- Protects the lowest point of a drone's tubular landing hoop, and grips the ground.
- The tube is 28 mm across and bent there to a centreline radius of 56 mm. Datum: the bend's centre; the lowest point is straight below it. The bend continues at least 35° to each side of that point.
- The hoop's plane leans 9° from upright, to the left on one side of the machine and to the right on the other.
- Ground may slope 15° in any direction.
- Worst load: a 95 kg machine standing on two feet, 466 N each.
- Rain, mud, farm chemicals, 0 to 40 °C.
- Four per machine, 80,000 a year.

A wear pad on a bend has to follow two curvatures at once, so I mould it to shape in EPDM, which stands weather and water-based chemicals. Glue holds it, and a worn one can be replaced. Farm chemicals based on oil or solvent swell EPDM, though: splashes of them must be washed off soon, and a swollen shoe replaced like a worn one.

The shoe is a strip of a ring, 28.1 mm inside and 32 mm outside, so just under 2 mm thick. It wraps 58° up each side of the tube. The hoop's lean plus the slope puts the contact at most 24° round, well inside that. As the wrap stays below a half circle, the shoe goes on from below and leaves a plain two-part mould without undercuts.

Along the bend it covers 19° each way, more than the 15° of slope. It is symmetric both ways, so one mould serves all four feet.

CAD program (CadQuery, mm):

```python
"""Foot shoe."""

import math
import cadquery as cq

LEG_D = 28
LEG_BEND_R = 56
SHOE_T = 2
SHOE_WRAP = 58
SHOE_ARC = 38


def sin(a):
    return math.sin(math.radians(a))


def cos(a):
    return math.cos(math.radians(a))


outer_r = LEG_D / 2 + SHOE_T
inner_r = (LEG_D + 0.1) / 2

# sketch (y, z), revolve about the y axis
shoe = (
    cq.Workplane("YZ")
    .moveTo(-outer_r * sin(SHOE_WRAP), -LEG_BEND_R - outer_r * cos(SHOE_WRAP))
    .threePointArc(
        (0, -LEG_BEND_R - outer_r),
        (outer_r * sin(SHOE_WRAP), -LEG_BEND_R - outer_r * cos(SHOE_WRAP)),
    )
    .lineTo(inner_r * sin(SHOE_WRAP), -LEG_BEND_R - inner_r * cos(SHOE_WRAP))
    .threePointArc(
        (0, -LEG_BEND_R - inner_r),
        (-inner_r * sin(SHOE_WRAP), -LEG_BEND_R - inner_r * cos(SHOE_WRAP)),
    )
    .close()
    .revolve(SHOE_ARC, (0, 0, 0), (1, 0, 0))
    .rotate((0, 0, 0), (0, 1, 0), -SHOE_ARC / 2)
)

result = shoe
```
